- The upper and lower shells of a drone's fuselage meet edge to edge along each side. This piece backs that seam and ties the frames together.
- It lies in the seam's plane, from a bulkhead at station 60 mm to a tail frame at station 1010, measured from the nose.
- Fuselage half width outside: 50 mm at station 58, 77 at 184, 84 at 370, 72 at 617, 47 at 907 and 37 at 1010. The shells are 1.25 mm thick.
- It crosses bulkheads at 336, 512, 604 and 866 and a tail frame at 932, which can be slotted to suit.
- Batteries and electronics need the middle: stay within 15 mm of the shell.
- Worst load: 65 N upward at station 1010, in a hard landing on the rear leg.
- Two an aircraft, 300 a year.

Because the seam lies in one flat plane, a strip cut from flat sheet can follow its whole curve without bending. I laser-cut it from 3 mm birch plywood, which is light and takes glue well. One outline serves both sides, turned over.

The outer edge follows the inside of the shells, so each shell gets about 1.4 mm of bonded edge. The landing load puts roughly 65 / (π x 36) = 0.57 N/mm of shear into the seam at the slim end, or 0.4 MPa in the glue. Bending hardly loads the strip, as it lies near the fuselage's middle height.

Measured across the fuselage, it is 9 mm wide all along. That is enough to sit in slots in the frames' edges and hold them in line during bonding, and it leaves the middle free. It has no notches of its own, so it slides in from the side.

The part in CadQuery (millimetres):

```python
"""Longeron. Lies in the parting plane: both shells are bonded to its edge."""

import math
import cadquery as cq

WALL = 1.25
BOND = 0.12  # glue line under a shell or skin
PLY = 3
SLIP = 0.1  # play in a glued slot, a side
HULL = [(0, 0, 0, 0, 2, 2), (20, 30, 31, 24, 2.1, 2.1), (58, 50, 55, 40, 2.3, 2.2), (111, 66, 75, 53, 2.5, 2.4), (184, 77, 90, 63, 2.7, 2.5),
        (280, 83, 98, 70, 2.9, 2.6), (370, 84, 100, 72, 3, 2.6), (470, 82, 99, 72, 3, 2.6), (617, 72, 87, 67, 2.8, 2.8), (810, 56, 63, 54, 2.5, 2.8),
        (907, 47, 51, 46, 2.3, 2.6), (1070, 31, 31, 31, 2, 2), (1110, 27, 27, 27, 2, 2), (1160, 27, 27, 27, 2, 2)]
NOSE_FRAME = 60
LONGERON_W = 9
TAIL_AT = 907
TAIL_PIN, TAIL_SPAR = (25, 0), (103, 0)


def eased(rows, x):
    """The row at x, on curves that pass through the rows and never overshoot them."""
    k = min(max(sum(r[0] <= x for r in rows) - 1, 0), len(rows) - 2)
    rates = [[(v - u) / (b[0] - a[0]) for u, v in zip(a, b)] for a, b in zip(rows, rows[1:])]
    slopes = [rates[0], *([2 * p * q / (p + q) if p * q > 0 else 0 for p, q in zip(a, b)] for a, b in zip(rates, rates[1:])), rates[-1]]
    h = rows[k + 1][0] - rows[k][0]
    t = (x - rows[k][0]) / h
    return [(1 + 2 * t) * (1 - t) ** 2 * a + t * (1 - t) ** 2 * h * p + t * t * (3 - 2 * t) * b + t * t * (t - 1) * h * q
            for a, b, p, q in zip(rows[k], rows[k + 1], slopes[k], slopes[k + 1])][1:]


def steps(start, end, count):
    return [start + (end - start) * k / count for k in range(count + 1)]


def hull_row(x, side, inset=0):
    """Half width, height and fullness of the back (side 1) or belly (side -1)."""
    rows = [(math.sqrt(r[0]), *r[1:]) for r in HULL]
    before, here, after = (eased(rows, math.sqrt(x + d)) for d in (-0.2, 0, 0.2))
    half, belly, back = (v - inset * math.hypot(1, (b - a) / 0.4) for v, a, b in zip(here[:3], before, after))
    return (half, back, here[4]) if side > 0 else (half, -belly, here[3])


TAIL_FRAMES = (TAIL_AT + TAIL_PIN[0], TAIL_AT + TAIL_SPAR[0])
RIM_IN = WALL + BOND


def inner_half(x):
    return hull_row(x, 1, RIM_IN)[0]


stations = [s * s for s in steps(math.sqrt(NOSE_FRAME), math.sqrt(TAIL_FRAMES[1] - SLIP), 30)]
outer = [(x, inner_half(x) - 0.03) for x in stations]
inner = [(x, inner_half(x) - LONGERON_W) for x in stations]

result = (
    cq.Workplane("XY")
    .spline(outer)
    .lineTo(*inner[-1])
    .spline(inner[::-1])
    .close()
    .extrude(PLY / 2, both=True)
)
```
